This part is the foot of a hand-worked farm jack and stands on firm ground outdoors, in mud and rain. All positions are from the axis of the jack's upright bar, with "ahead" meaning toward the load. The bar's foot, 51 mm long and 22 mm wide, stands on the part. A steel socket is welded on around it; its two feet are 5 mm thick and 34 mm apart over their outsides, and run from 53 mm behind the axis to 71.5 mm ahead. Between them a block 20 mm long and 14 mm wide is welded on, starting 26 mm behind the axis. A load of 19.6 kN acts 77 mm ahead of the axis, up to 308 mm above the ground, and leans the bar forward. We need 20,000 a year.

The load line must fall inside the foot. A plate 180 mm long, with its middle 9 mm ahead of the bar's axis, reaches 99 mm ahead, 22 mm past the load. It is 110 mm wide.

The material is 6 mm S355, which welds well and suits blanking and pressing at this volume. The long edges turn up at 55° to a height of 12.5 mm. That stiffens the plate lengthwise and keeps the edges from digging in when it is dragged sideways. Beyond each end of the socket a bead, 60 × 18 mm and 2.5 mm high, stiffens the plate across. The beads start just clear of the socket's feet, so the feet are welded on flat metal. Their walls slope at only 25°, so the sheet forms easily. The corners have an 8 mm radius, and there is one 13 mm hole beside the socket.

The plate depends on the welded socket for much of its bending strength, so a proof load must be put on the welded pair. They are powder coated together.

The model, in CadQuery:

```python
"""Base plate. The origin is the middle of its underside, 9 mm ahead of the bar's axis; +x points ahead and +z up."""

from math import cos, radians, sin, tan
import cadquery as cq

PLATE_L = 180
PLATE_W = 110
PLATE_T = 6
PLATE_CORNER = 8
LIP_Y, LIP_H, LIP_ANGLE, LIP_R = 49, 12.5, 55, 8
BEAD_X, BEAD_L, BEAD_W, BEAD_H, BEAD_SLOPE = 74, 60, 18, 2.5, 25
PLATE_HOLE, PLATE_HOLE_AT = 13, (-36, -32)


def base_form(lift):
    """All that lies under one face of the base plate: lift is 0 for its underside and PLATE_T for its top."""
    knee = LIP_Y + (PLATE_T / 2 - lift) * tan(radians(LIP_ANGLE / 2))
    inset = (PLATE_T - lift) * tan(radians(BEAD_SLOPE / 2))
    y = knee + 2 * LIP_H * cos(radians(LIP_ANGLE))
    z = lift + 2 * LIP_H * sin(radians(LIP_ANGLE))

    # two lips
    form = (
        cq.Workplane("YZ", origin=(-PLATE_L / 2 - 15, 0, 0))
        .polyline([(-y, z), (-knee, lift), (knee, lift), (y, z), (y, -30), (-y, -30)])
        .close()
        .extrude(PLATE_L + 30)
        .edges("|X")
        .filter(lambda e: abs(e.Center().z - lift) < 0.01)
        .fillet(LIP_R + PLATE_T - lift)
    )

    # two beads
    beads = (
        cq.Workplane("XY", origin=(0, 0, lift))
        .pushPoints([(-BEAD_X, 0), (BEAD_X, 0)])
        .slot2D(BEAD_L - 2 * inset, BEAD_W - 2 * inset, 90)
        .extrude(BEAD_H, taper=90 - BEAD_SLOPE)
    )
    form = form.union(beads)
    for level, radius in ((lift, 2 * PLATE_T - lift), (lift + BEAD_H, PLATE_T + lift)):
        form = (
            form.edges()
            .filter(
                lambda e: abs(e.Center().z - level) < 0.01
                and abs(abs(e.Center().x) - BEAD_X) < BEAD_W
            )
            .fillet(radius)
        )
    return form


plate = (
    cq.Workplane("XY")
    .box(PLATE_L, PLATE_W, LIP_H, centered=(True, True, False))
    .edges("|Z")
    .fillet(PLATE_CORNER)
    .faces(">Z")
    .workplane(origin=(0, 0, 0))
    .pushPoints([PLATE_HOLE_AT])
    .hole(PLATE_HOLE)
    .intersect(base_form(PLATE_T))
    .cut(base_form(0))
)

result = plate
```
